This link pushes down the arm of an air-powered clamp and locks it just past dead centre. Positions are for the closed clamp, from the arm pin's centre.

- Arm pin: 12.04 mm, in an 11.8 mm slot through the arm.
- Top bolt: 14.95 mm, 57.0 mm up and 2.1 forward, in a rod fork with an 11.8 mm slot.
- Closing stop: the arm slot's vertical end, 16.5 ±0.05 mm forward, from 16 below to 19 above. On opening, the link's top turns rearward from it by 47°.
- A fixed plate lies in the link's plane. Its sloping edge passes 11.9 mm behind and below the pin. During opening its tip comes within 9.8 mm of the line between the pivots, from behind, 32 mm along it.
- Load: 34 kN compression. Air also pushes the top bolt forward with 1.75 kN.
- Dusty; oiled monthly without dismantling.
- 1,500 a year.

Compression of 34 kN on a 12 mm pin gives 34,000 / (12 x 11.5) = 246 MPa in a joint that turns. The link is therefore 16MnCr5 plate, laser cut, drilled and case hardened, then ground on the sides, eyes and stop face. It is 11.5 mm thick, 0.3 under both slots.

The flat front starts 8 mm above the pin, so it meets the stop over 11 x 11.5 mm. The air's push alone presses there with 1,750 x 57 / 13.5 = 7.4 kN, or 58 MPa. Below the flat, a 10.5 mm radius turns clear of the slot's end and passes the fixed plate by 1.4 mm.

A straight back would strike the plate's tip, so it is hollowed by 5 mm. The 22 mm left there sees 34,000 / (22 x 11.5) = 134 MPa, and more still in bending.

A 2.5 mm hole from the back leads oil to each eye.

The part in CadQuery (millimetres):

```python
"""Inner link, closed; origin at C, x rearward, y up.

A is the fixed pivot of the two side links that hold the top bolt, B the top bolt, C the arm pin.
"""

from math import acos, atan2, cos, degrees, dist, radians, sin, sqrt
import cadquery as cq


def polar(origin, radius, angle):
    return (origin[0] + radius * cos(radians(angle)), origin[1] + radius * sin(radians(angle)))


def heading(start, end):
    return degrees(atan2(end[1] - start[1], end[0] - start[0]))


PLAY = 0.05  # running fits
GRIP = 0.04
BASE_T = 12
PLATE_T = 11.5
LOW_HOLE = (30.5, 72)
UPRIGHT_X = 1
SIDE_LINK_L = 89
INNER_LINK_L = 57  # puts C at the middle of the arm, well below the stop
LEAN = 1  # of the side links at the stop
OVER_CENTRE = 2  # degrees that B stands past the line from A through C
A = (UPRIGHT_X + LOW_HOLE[0], BASE_T + LOW_HOLE[1])
B = polar(A, SIDE_LINK_L, 90 + LEAN)
B_ALONG, B_ACROSS = polar((0, 0), SIDE_LINK_L, OVER_CENTRE)
C = polar(A, B_ALONG - sqrt(INNER_LINK_L**2 - B_ACROSS**2), 90 + LEAN - OVER_CENTRE)
TOP_EYE = (B[0] - C[0], B[1] - C[1])
INNER_LINK_W, STOP_FACE = 27, 16.5  # the inner link's flat front stands this far ahead of C
STOP_FOOT = 8  # it begins this far above C, so that the eye below swings clear of the slot's end
HOLLOW, HOLLOW_LAND = 5, 3  # its back is hollowed between the eyes, to pass over the fixed plate's tip
OIL_HOLE = 2.5  # from the inner link's back into each eye
PIVOT_D = 15
LINK_PIN_D = 12
LINK_EYE_D = LINK_PIN_D + GRIP + PLAY

back, foot, top = INNER_LINK_W - STOP_FACE, (-STOP_FACE, STOP_FOOT), INNER_LINK_L
tangent = polar((0, 0), back, heading((0, 0), foot) + degrees(acos(back / dist((0, 0), foot))))
link = (
    cq.Workplane("XY")
    .moveTo(*tangent)
    .lineTo(*foot)
    .lineTo(-STOP_FACE, top)
    .threePointArc((back - INNER_LINK_W / 2, top + INNER_LINK_W / 2), (back, top))
    .lineTo(back, top - HOLLOW_LAND)
    .threePointArc((back - HOLLOW, top / 2), (back, HOLLOW_LAND))
    .lineTo(back, 0)
    .threePointArc((0, -back), tangent)
    .close()
    .moveTo(0, 0)
    .circle(LINK_EYE_D / 2)
    .moveTo(*TOP_EYE)
    .circle(PIVOT_D / 2)
    .extrude(PLATE_T / 2, both=True)
)
oil_holes = (
    cq.Workplane("YZ", origin=(back, 0, 0))
    .pushPoints([(0, 0), (TOP_EYE[1], 0)])
    .circle(OIL_HOLE / 2)
    .extrude(-back)
)

result = link.cut(oil_holes)
```
